The housing holds a 2 kW cutter motor in a sewer robot's head. Datum: spindle axis and top face; depths count downward, x across, y rearward.

- Stator: 54 in diameter, from 4 to 45 deep, bonded; air must flow round its jacket.
- Top cover: 54 spigot, 3.8 deep. Bottom cover: 50 spigot, 2 high, O-ring round it, its face 48 deep.
- Each cover: M4 screws at (0, -30.4), (±33.5, -16.5), (±33.5, 22).
- Back plate at y = 30: M4 at x ±27, depths 7 and 27; air inlet at x 21, depth 21; motor leads at x 0, depth 9.
- Air outlet: top face, at (-21, 25).
- Room: 80 wide, 36 ahead of the spindle.
- 250 N tool thrust; under water.
- 60 a year.

The stator's heat has to reach the outside, so it is bonded into a close bore in solid aluminium. 6061 conducts well, and at 60 a year milling from a block needs no casting pattern.

The 54 bore stops 3 mm above the underside and leaves a ledge 2 wide, on which the stator rests. A 50 mm opening below takes the bottom cover's spigot. The O-ring lies round it in a recess 54 in diameter and 1.15 deep, which leaves the ledge 1.85 thick.

In plan the block is 76 by 64. The front is cut to two slanted faces, which keep at least 6 mm of wall and leave room for the front screw. The back wall is only 3 thick at the middle, so the leads' way is short.

Air enters by a 4 mm hole that breaks into the bore beside the jacket. A matching hole on the other side collects it, and a 3.5 mm riser takes it up to the top cover. Each opening has its own shallow seal seat.

The part in CadQuery (millimetres):

```python
"""Motor housing, about the spindle: z runs up, and the top face is at z = 1.

SPINDLE_Y, HEAD_BACK and AIR_RISER_Y count from the head's tilt axis, 75 behind the spindle.
"""

import cadquery as cq

TAP_DRILL = {2: 1.6, 2.5: 2.05, 3: 2.5, 4: 3.3, 5: 4.2, 6: 5, 10: 9, 14: 12}
GROOVE_W = 2
GROOVE_H = 1.15
THIN_H = 0.75
SPINDLE_Y, HEAD_X, HEAD_BACK, CASE_BOTTOM, CASE_TOP = -75, 38, -45, -47, 1
HEAD_PLAN = [(5.5, -34), (36, -21), (HEAD_X, -18), (HEAD_X, 30)]  # one half, about the spindle
COVER_SCREWS = [(0, -30.4), (-33.5, -16.5), (33.5, -16.5), (-33.5, 22), (33.5, 22)]
STATOR_R = 27
STATOR_BOTTOM = -44
PLATE_SCREWS = [(x, z) for x in (-27, 27) for z in (-6, -26)]
HEAD_AIR, AIR_RISER_Y = (21, -20), -50
MOTOR_PLUG = (0, -8)


def both_sides(half):
    return [*half, *((-x, y) for x, y in reversed(half))]


def bores(face, points, d, depth):
    """Cylinders to cut; depth is signed along the face's workplane normal."""
    return face.pushPoints(points).circle(d / 2).extrude(depth)


def drills(face, points, d, depth):
    """Bores with a conical end."""
    tip = cq.Solid.makeCone(d / 2, 0, 0.3 * d, cq.Vector(0, 0, depth), cq.Vector(0, 0, depth))
    tips = face.pushPoints(points).eachpoint(lambda loc: tip.moved(loc), useLocalCoordinates=True)
    return bores(face, points, d, depth).union(tips)


def taps(face, points, m, depth):
    """Blind threads, drilled two pitches deeper."""
    runout = 2 * (m - TAP_DRILL[m])
    drilled = depth + runout if depth > 0 else depth - runout
    return drills(face, points, TAP_DRILL[m], drilled).union(bores(face, points, m, depth))


BACK_Y, AIR_RETURN, RISER = HEAD_BACK - SPINDLE_Y, (-HEAD_AIR[0], HEAD_AIR[1]), (-HEAD_AIR[0], AIR_RISER_Y - SPINDLE_Y)

# Material lies along -normal from the top, and along +normal from the bottom and the back
top = cq.Workplane("XY", origin=(0, 0, CASE_TOP))
bottom = cq.Workplane("XY", origin=(0, 0, CASE_BOTTOM))
back = cq.Workplane("XZ", origin=(0, BACK_Y, 0))

housing = bottom.polyline(both_sides(HEAD_PLAN)).close().extrude(CASE_TOP - CASE_BOTTOM)

# Stator seat, lead-out, and the air's way to and from the stator's jacket, with the seats of their seals
housing = (
    housing.cut(bores(top, [(0, 0)], 2 * STATOR_R, STATOR_BOTTOM - CASE_TOP))
    .faces(">Z")
    .edges("%CIRCLE")
    .chamfer(0.4)
)
housing = (
    housing.cut(bores(bottom, [(0, 0)], 50, 5))
    .cut(bores(bottom, [(0, 0)], 50 + 2 * GROOVE_W, GROOVE_H))
    .cut(taps(top, COVER_SCREWS, 4, -8))
    .cut(taps(bottom, COVER_SCREWS, 4, 8))
    .cut(taps(back, PLATE_SCREWS, 4, 7.5))
    .cut(bores(back, [MOTOR_PLUG], 7, 5))
    .cut(drills(top, [RISER], 3.5, -(CASE_TOP - HEAD_AIR[1] + 3)))
    .cut(bores(back, [HEAD_AIR, AIR_RETURN], 4, 17))
    .cut(bores(back, [MOTOR_PLUG], 11.2, THIN_H))
    .cut(bores(back, [HEAD_AIR, AIR_RETURN], 7.2, THIN_H))
    .cut(bores(top, [RISER], 7.2, -THIN_H))
)

result = housing
```
